A pool cleaning robot sucks dirt through a wide mouth in its floor. A wiper behind the mouth must stop dirt from slipping past underneath.

- Datum: the underside of the robot's floor, at the middle of the wiper's slot. The pool's surface lies 15 mm below.
- The slot is 229.6 mm long and 1.8 mm wide, between two walls that reach 5 mm down from the datum.
- Within it, the floor (2.8 mm thick) has five openings of 8 x 1.7 mm, at 0, ±50 and ±100 mm along the slot.
- A filter basket hangs 25 mm above the datum.
- The lower edge should ride 2 to 5 mm over flat tile and give way over steps and grit, in both driving directions.
- Chlorinated water; owners must be able to replace it without tools.
- 30,000 a year.

The piece has to bend both ways and spring back in chlorinated water, so it is silicone. Everything it must do fits in one flat outline, so it is cut from 2 mm sheet on a steel-rule die, which costs far less than a mould.

The strip is 230 x 12 mm. Its 2 mm thickness is squeezed in the 1.8 mm slot, which keeps it from rattling. With 5 mm held between the walls, 7 mm stands free to bend, and the edge rides 3 mm above the tile.

Five tabs, 8 mm wide, go up through the openings. Above the 2.8 mm floor each widens by 0.6 mm a side, so it is 9.2 mm across where the opening is 8 and cannot drop out. From there it narrows to 5 mm at the tip, which finds the opening and is pulled through from inside. The taper is 15 mm long and is as wide as the opening 10.7 mm below the tip, so about 8 mm stands above the 2.8 mm floor to grip before the tab has to be squeezed through. A taper of 4 mm would jam with its tip just level with the top of the floor, and fingers would find nothing to pull. The tips end 17.8 mm above the datum, 7 mm below the basket. The sheet is 0.3 mm thicker than the openings are wide, so soapy water is used to ease the tips in.

The part in CadQuery (millimetres):

```python
"""Scraper, drawn lying flat: x runs along the slot, y is up, and the brief's datum is at (0, 6, 1)."""

import cadquery as cq

TUB_WALL = 2.8
SCRAPER = (230, 12, 2)
SCRAPER_TABS, SCRAPER_TAB = (-100, -50, 0, 50, 100), 8
STUD_BARB = 0.6


def scraper_outline():
    """A strip with barbed tabs that are pulled up through the tub's floor."""
    x, y, w = SCRAPER[0] / 2, SCRAPER[1] / 2, SCRAPER_TAB / 2
    # The long taper comes 8 mm out of the floor, to be gripped, before the tab fills its opening
    edge = [(w, y), (w, y + TUB_WALL), (w + STUD_BARB, y + TUB_WALL), (w - 1.5, y + TUB_WALL + 15)]
    tab = edge + [(-u, v) for u, v in edge[::-1]]
    return [(-x, -y), (x, -y), (x, y), *[(at + u, v) for at in SCRAPER_TABS[::-1] for u, v in tab], (-x, y)]


scraper = cq.Workplane("XY").polyline(scraper_outline()).close().extrude(SCRAPER[2])

result = scraper
```
